A hinge bracket is screwed to the outside of a 4.5 mm plastic hull wall. Your part sits behind that wall and takes its two M5 screws, since nobody can hold a nut there once the hull is closed.

Datum: midway between the screws, on the wall's inner face. The screws are 56 apart, one above the other, each inside an 8 mm steel spacer that comes through the wall and must bear on your part. The screws reach 4.5 past the spacer. Each is pulled with an estimated 500 N besides its preload. The wall is flat for 40 above the datum and 25 to either side. Damp, salty air; 192 a year.

The spacers must be clamped steel on steel, so this is a flat plate with its own threads. I use 316, like the screws, because damp salt air reaches it. It is laser cut, then drilled and tapped M5 at ±28 mm.

At 5 mm thick it uses all 4.5 mm of screw that comes through. That is short for M5, but 500 N plus a modest preload asks little of it.

The outline is 22 × 72 mm, inside the flat part of the wall. Each 8 mm spacer lands wholly on solid metal. The pull on the screws draws the plate against the plastic wall. The solid ends alone, about 295 mm² each round the spacer's hole, take 500 N at 1.7 MPa, which is little for the plastic. The middle is hardly needed, so a 12 × 40 mm window takes out about 19 g and leaves 5 mm of steel on each side. The face that lies on the wall also takes adhesive, which holds the plate while the screws are out.

The model, in build123d:

```python
"""Backing plate."""

from build123d import *

LUG_CORNER = 3
BRACKET_SCREW_PITCH = 56
BACKING, BACKING_WINDOW = (22, 72, 5), (12, 40)
BOTH = (-1, 1)
BACKING_HOLES = [(0, s * BRACKET_SCREW_PITCH / 2) for s in BOTH]


def circles(holes):
    """A sketch of holes, each given as (place, diameter)."""
    with BuildSketch() as sketch:
        for d in sorted({d for _, d in holes}):
            with Locations(*[at for at, size in holes if size == d]):
                Circle(d / 2)
    return sketch.sketch


def backing_blank():
    with BuildSketch() as outline:
        RectangleRounded(*BACKING[:2], LUG_CORNER)
        RectangleRounded(*BACKING_WINDOW, LUG_CORNER, mode=Mode.SUBTRACT)
    return outline.face()


with BuildPart() as plate:
    extrude(backing_blank(), amount=BACKING[2])
    extrude(circles([(at, 5) for at in BACKING_HOLES]), amount=BACKING[2], mode=Mode.SUBTRACT)  # tapped M5

result = plate.part
```
